A firefighting robot needs a housing for its driving lamps and distance sensors, on the sloping plate of its nose. Datum: the plate's lower front edge, on the centre line.

- The plate, 5 mm stainless 304, rises 95 mm over 177 mm rearward. Its cable opening runs from 32 to 150 mm up the slope and 124 mm to each side; cover it.
- Two lamps look level ahead, 104 mm to each side and 38 mm up: M24x1.5 thread, 44 mm flange, nut behind.
- Two sensors do the same, 36 mm to each side and 27 mm up: M18x1 thread, 28 mm flange.
- A camera sweeps past 115 mm above the datum; do not touch it.
- Separate flat plates will close both flanks.
- Hose spray, radiant heat and knocks. The joint to the nose must be watertight.
- 200 a year.

The lamps must look level from a sloping nose, so the pod needs an upright face, a roof and a watertight seam all round. One strip of 4 mm stainless 304, laser-cut and folded twice at 5 mm inside radius, gives the face and the roof, and welds to the nose at foot and tail. The flank plates' welds complete the seam.

The face is 57 mm high, enough for the 44 mm lamp flanges below the bend. The sensors' flanges end only 1.7 mm above its foot, and a fillet that climbs 4 mm up the face would reach 2.3 mm under them. So the foot's weld fills the gap that the strip's square edge leaves over the slope, 2.1 mm wide at the front, and is dressed flush with the face. It is leak-tested after that, before the sensors go in. The roof then climbs at 16 degrees, and a short tail falls back to meet the nose plate. Its highest point is 102 mm above the datum, 13 mm under the camera.

The strip is 296 mm wide at the foot, 256 mm along both folds and 370 mm at the tail. Straight edges between those widths let flat triangles close each flank, with no formed corners. Lamps and sensors screw into threads in the face. In 4 mm the lamp's thread has fewer than three turns, so its nut backs it.

The model, in FreeCAD:

```python
"""Lamp pod, in the robot's coordinates: x runs rearward and z up, and the brief's datum is at (-562, 0, 355)."""

import math
import FreeCAD as App
import Part
from FreeCAD import Vector

SKIN_T = 4
DECK_Z = 450
NOSE_X = -562
DECK_FRONT = -385
BROW = (NOSE_X, 355)
SKIN_R = 5
GLACIS_ANGLE = math.atan2(DECK_Z - BROW[1], DECK_FRONT - NOSE_X)
POD_X, POD_END = -541, -394
POD_FOOT = Vector(POD_X, 148, BROW[1] + (POD_X - NOSE_X) * math.tan(GLACIS_ANGLE))
POD_BROW, POD_RIDGE = Vector(POD_X, 128, 423), Vector(-435, 128, 453)
POD_TAIL = Vector(POD_END, 185, BROW[1] + (POD_END - NOSE_X) * math.tan(GLACIS_ANGLE))
LAMPS, RANGERS = [(-104, 393), (104, 393)], [(-36, 382), (36, 382)]


def holes(points, diameter, depth):
    """Holes that go in from a face."""
    return [Part.makeCylinder(diameter / 2, depth, Vector(POD_X, y, z), Vector(-1, 0, 0)) for y, z in points]


def fold(path, thickness, radius, halves):
    """A folded sheet across y: a flat for each run of the path (x, z) and a bend at each corner. The metal lies left of the path, outside the bends."""
    points, across = [Vector(x, 0, z) for x, z in path], Vector(0, 1, 0)
    parts = []
    start = points[0]
    for k in range(1, len(points)):
        way = (points[k] - points[k - 1]).normalize()
        left, end = way.cross(across), points[k]
        if k < len(points) - 1:
            on = (points[k + 1] - points[k]).normalize()
            angle = way.getAngle(on)
            setback = radius * math.tan(angle / 2)
            end = points[k] - way * setback
        a, b = across * halves[k - 1], across * halves[k]
        flat = Part.Face(Part.makePolygon([start - a, end - b, end + b, start + a, start - a]))
        parts.append(flat.extrude(left * thickness))
        if k < len(points) - 1:
            rise = left * thickness
            section = Part.Face(Part.makePolygon([end - b, end + b, end + b + rise, end - b + rise, end - b]))
            parts.append(section.revolve(end - left * radius, way.cross(on), math.degrees(angle)))
            start = points[k] + on * setback
    return parts[0].multiFuse(parts[1:]).removeSplitter()


corners = [POD_FOOT, POD_BROW, POD_RIDGE, POD_TAIL]
pod = fold([(c.x, c.z) for c in corners], SKIN_T, SKIN_R, [c.y for c in corners])  # the weld fills the gap under the foot's square edge, and is dressed flush for the sensors' flanges
for hole in holes(LAMPS, 24, SKIN_T) + holes(RANGERS, 18, SKIN_T):
    pod = pod.cut(hole)

result = pod
Part.show(result)
```
